- Mounts a servo motor, shaft down, on a robot's arm, in line with a reducer below, and keeps the reducer's grease in.
- Datum: motor axis, on the arm's milled pad; up is +z.
- Arm: bore Ø42, 9 deep, with the reducer at its lower end; M4 threads at (±12, ±35.5).
- Motor: 60 mm square, face at z = 9, pilot Ø50 x 3, four M4 screws on Ø70 at 45°.
- A Ø24 hub turns on the motor shaft at up to 6,000 rpm. Its seal, 35 x 24 x 5, lies 5 to 10 below the motor's face.
- A bracket's foot begins at x = 35; the pad ends at x = −33.
- Load: 0.9 kg of motor and about 1 N m of reaction.
- 1,500 a year.

Motor and reducer must share one axis, so pilot seat, seal seat and spigot are all turned on one piece, in 6061. Anodising protects it.

The flange is 9 mm thick and Ø86. Its four arm screws stand at y = ±35.5, just outside the 60 mm motor, so their heads need no counterbores. Flats 64 mm apart clear the bracket's foot by 3 mm. The motor's screws go into threads through the flange.

The spigot is 8 mm long in the 9 mm bore, so it cannot press on the reducer. A groove of Ø39.7 round it takes a 1.5 mm O-ring. The 1.15 mm left to the bore squeezes the ring by 23%.

Inside, the pilot seat is 3.5 mm deep. Below it are the Ø35 seal seat, and then a Ø28 land that stops the seal and lets the hub through.

The model, in OpenSCAD:

```openscad
// Elbow flange.

$fn = 180;
eps = 0.01;

clear_4 = 4.5;
lead_in = 0.5;  // chamfer
fit = 0.03;     // play taken off a spigot

// 60 mm servo flange
servo_pilot = 50;
servo_pcd = 70;
servo_screw = 4;
pilot_depth = 3.5;

seal_d = 35;
seal_t = 5;
seal_from = 5;
seal_land = 28;

adapter_d = 86;
adapter_flats = 64;
adapter_t = 9;
adapter_spigot = 42;
adapter_spigot_h = 8;
adapter_groove = [39.7, -5, -3];  // diameter, from z, to z
adapter_screws = [for (x = [-12, 12], y = [-35.5, 35.5]) [x, y]];
servo_screws = [for (a = [45 : 90 : 315]) servo_pcd / 2 * [cos(a), sin(a)]];

spigot = adapter_spigot - fit;
low = -adapter_spigot_h;

// A half section (diameter, z), turned about z.
module turned(corners) {
    rotate_extrude()
        polygon([for (c = corners) [c[0] / 2, c[1]]]);
}

// Holes through the plate.
module drilled(spots, d) {
    for (p = spots)
        translate([p[0], p[1], -eps])
            cylinder(d = d, h = adapter_t + 2 * eps);
}

// The pilot of a 60 mm servo, the seal's seat and the way for the wave generator's hub.
module motor_seat(depth) {
    seal_floor = seal_from + seal_t;
    turned([
        [0, eps],
        [servo_pilot + 2 * lead_in, eps],
        [servo_pilot + 2 * lead_in, 0],
        [servo_pilot, -lead_in],
        [servo_pilot, -pilot_depth],
        [seal_d + 2 * lead_in, -pilot_depth],
        [seal_d, -pilot_depth - lead_in],
        [seal_d, -seal_floor],
        [seal_land, -seal_floor],
        [seal_land, -depth - eps],
        [0, -depth - eps]
    ]);
}

// Round plate with its grooved spigot.
module body() {
    groove = adapter_groove[0];
    z0 = adapter_groove[1];
    z1 = adapter_groove[2];
    turned([
        [0, low],
        [spigot - 2 * lead_in, low],
        [spigot, low + lead_in],
        [spigot, z0],
        [groove, z0],
        [groove, z1],
        [spigot, z1],
        [spigot, 0],
        [adapter_d, 0],
        [adapter_d, adapter_t],
        [0, adapter_t]
    ]);
}

difference() {
    intersection() {
        body();
        translate([-adapter_flats / 2, -adapter_d, low - 1])
            cube([adapter_flats, 2 * adapter_d, adapter_t - low + 2]);
    }
    translate([0, 0, adapter_t])
        motor_seat(adapter_t - low);
    drilled(servo_screws, servo_screw);
    drilled(adapter_screws, clear_4);
}
```
